A robot's cantilever arm, 136 mm high, has to be held on its carriage by this piece, which is needed 100 times a year, with 100 mirror images. Take x inboard from the arm's vertical base face, y forward from the beam's centreline and z up from the carriage's two wings: the wings lie at y 57 to 72.5 and -57 to -72.5 and have M6 threads at x 12, 39 and 66, y ±65, with a 6 mm dowel at (52.5, 65) and a 6 mm diamond pin at (25.5, -65). The arm lies on the inboard side with its centreline at z 84 and its rear end at y -12, and has M6 threads in its base face at y 13 and 243, z 28 and 140; it tips the joint forward by 105 N m, and an emergency stop twists it by 175 N m.

The arm needs support from below and from the side, which makes an L-section. Its lower edge is 84 - 68 = 16 mm above the wings, so the foot is 16 mm thick and the arm rests on it.

Two hundred pieces of one section a year suit an extrusion, and both hands are cut from the same 6063 profile. The sole and the two faces that carry the arm are then milled.

The upright is 35 mm thick with two voids, which leave walls of 8 and 7 mm and a 12 mm web at mid-height. The arm's screws pass through the outer wall, and their heads sit on the 8 mm inner one.

The piece runs from y = 280, past the front arm screws, to y = -75, over the rear wing. Behind y = -25 there is no arm to hold, so the upright is cut away. Tipping pulls 105 / 0.13 ≈ 810 N on three M6 screws.

The model, in CadQuery:

```python
"""Left arm bracket. x = 0 is the face that carries the arm. y runs to the rear here: the brief's y with its sign changed."""

import cadquery as cq

CLEAR = 6.6
COUNTERBORE = 11
SINK = 6.5  # depth of a counterbore
LEAD_IN = 0.5
DOWEL_D = 6
SADDLE_BOLT_Y = 65
ARM_Y = 12
Y_HALF = 68
MOUNT_X = (25, 255)
MOUNT_Y = 56
FRONT, REAR, UPRIGHT_REAR = -280, 75, 25
FOOT_W, FOOT_T = 78, 16
T, H = 35, 160
WALL, VOID_W = 8, 20
VOIDS = ((19, 78), (90, 149))
GROOVE = 3
TOP_GROOVES, TOP_GROOVE = (23, 11), 1.5
BOLTS_X = (-66, -39, -12)
BRACKET_DOWELS = [(-52.5, -SADDLE_BOLT_Y), (-25.5, SADDLE_BOLT_Y)]

BRACKET_MID = FOOT_T + Y_HALF
BRACKET_OUTLINE = [
    (-FOOT_W, 0), (T, 0),
    (T, BRACKET_MID - GROOVE), (T - 2, BRACKET_MID), (T, BRACKET_MID + GROOVE),
    (T, H - 2), (T - 2, H),
    *((x + k * TOP_GROOVE, H - TOP_GROOVE * (k == 0)) for x in TOP_GROOVES for k in (1, 0, -1)),
    (0, H), (0, FOOT_T), (2 - FOOT_W, FOOT_T), (-FOOT_W, FOOT_T - 2),
]

bolts = [(x, y) for x in BOLTS_X for y in (-SADDLE_BOLT_Y, SADDLE_BOLT_Y)]
arm_bolts = [(ARM_Y - u, z) for u in MOUNT_X for z in (BRACKET_MID - MOUNT_Y, BRACKET_MID + MOUNT_Y)]

# Foot and hollow upright
profile = cq.Workplane("XZ", origin=(0, REAR, 0)).polyline(BRACKET_OUTLINE).close()
for z0, z1 in VOIDS:
    profile = profile.moveTo(WALL, z0).rect(VOID_W, z1 - z0, centered=False)
body = profile.extrude(REAR - FRONT)

# The upright stops short of the foot's rear end
behind_upright = (
    cq.Workplane("YZ")
    .moveTo(UPRIGHT_REAR, FOOT_T)
    .rect(REAR + 20 - UPRIGHT_REAR, H + 20 - FOOT_T, centered=False)
    .extrude(T)
    .edges("|X")
    .fillet(9)
)
body = body.cut(behind_upright)

# Saddle bolts, from the top of the foot
body = (
    body.copyWorkplane(cq.Workplane("XY", origin=(0, 0, FOOT_T)))
    .pushPoints(bolts)
    .cboreHole(CLEAR, COUNTERBORE, SINK)
)

# Dowel holes with their lead-in, from below; this plane's axes are y, x
body = (
    body.copyWorkplane(cq.Workplane("YX"))
    .pushPoints([(y, x) for x, y in BRACKET_DOWELS])
    .cskHole(DOWEL_D, DOWEL_D + 2 * LEAD_IN, 90)
)

# Arm bolts, their heads against the inner wall
body = (
    body.copyWorkplane(cq.Workplane("YZ", origin=(T, 0, 0)))
    .pushPoints(arm_bolts)
    .cboreHole(CLEAR, COUNTERBORE, T - WALL)
)

# Left hand
result = body.mirror("YZ")
```
